Below the lowest pole of a 600 V switch, the foot of an upright rotor needs a bearing that stands out from the steel pan behind it.

- Rotor axis: 125 mm in front of the pan's face.
- Bearing: a plastic bush with a spigot of 41.8 mm at most, 4.76 mm long, under a 50 mm collar. The collar's seat is the datum for heights.
- A cross pin, 50 mm long, turns with the rotor 5.76 mm below the seat. It must catch under the bearing if the rotor lifts.
- Pan: two M6 threads, 22 mm to each side of the axis and 29 mm below the seat. The pan's flat face ends 45 mm below the seat.
- Above: a moulded pole base starts 9 mm over the seat, and live copper 20 mm over it. Earthed metal must keep 12.7 mm from live copper.
- Loads: 5 N of weight, and about 106 N sideways from the drag of the blades (3 × 2 × 59 N × 0.3).
- Quantity: 1,500 a year, for indoor use.

The job is a shelf that holds one bearing 125 mm out from a wall. A single strip, laser cut and folded once, does it. The loads are small: the weight bends the shelf with about 5 × 123 / 257 = 2.4 MPa. The drag of the blades counts for more. Pulling away from the pan, it bends the leg at its screw holes with about 106 × 27 / 204 = 14 MPa; pulling along the pan, it twists the leg with about 3 × 106 × 123 / (68 × 4.76²) = 25 MPa. Mild steel S235 is ample, with zinc plate for indoor use.

The leg points down. Upward it would run into the pole base, only 9 mm above the seat. It is 42 mm high and ends on the flat of the pan, with two 7 mm holes for the M6 screws.

The sheet is 4.76 mm thick, so the bush bears over its whole spigot, and the cross pin keeps 1 mm of play underneath. The 42 mm hole gives the bush at least 0.2 mm of play and is small enough for the 50 mm pin to catch.

At 68 mm wide, the shelf leaves 13 mm beside the hole. Its front corners are rounded to 20 mm.

The model, in build123d:

```python
"""Rotor bracket."""

from build123d import *

FRONT = Vector(0, 1, 0)
UP = Vector(0, 0, 1)
SHEET = 1.52
PLATE = 4.76
CLEAR = 7
STANDOFF = 20
BASE_H = 50
ROTOR_X = 725
POST_H = 75
PAN_Y = SHEET + STANDOFF
DECK_Y = PAN_Y + BASE_H
BUSH_D = 42
MECH_Z, FOOT_H, FOOT_SCREW = 437, 42, 29
ROTOR = Vector(ROTOR_X, DECK_Y + POST_H, MECH_Z)
SHELF_SCREW_XS = (-22, 22)


def facing(way, points):
    """Places whose z axis points that way."""
    return [Plane(Vector(point), z_dir=way).location for point in points]


def holes(way, d, points, reach=8):
    """Round holes in the piece being built, to both sides of each point."""
    with Locations(*facing(way, points)):
        Cylinder(d / 2, 2 * reach, mode=Mode.SUBTRACT)


def bent(plane, line, thick, span, radius=None):
    """Sheet folded along a middle line, from span[0] to span[1] off the plane."""
    with BuildPart() as sheet:
        with BuildSketch(plane.offset(span[0])):
            with BuildLine():
                FilletPolyline(*line, radius=(radius or thick) + thick / 2)
            trace(line_width=thick)
        extrude(amount=span[1] - span[0], dir=plane.z_dir)
    return sheet.part


foot = PAN_Y + PLATE / 2 - ROTOR.Y
with BuildPart() as bracket:
    add(bent(Plane.YZ, [(foot, -FOOT_H), (foot, -PLATE / 2), (33, -PLATE / 2)], PLATE, (-34, 34)))
    fillet(bracket.edges().filter_by(Axis.Z).group_by(Axis.Y)[-1], 20)
    holes(UP, BUSH_D, [(0, 0, 0)])
    holes(FRONT, CLEAR, [(x, foot, -FOOT_SCREW) for x in SHELF_SCREW_XS])

result = bracket.part
```
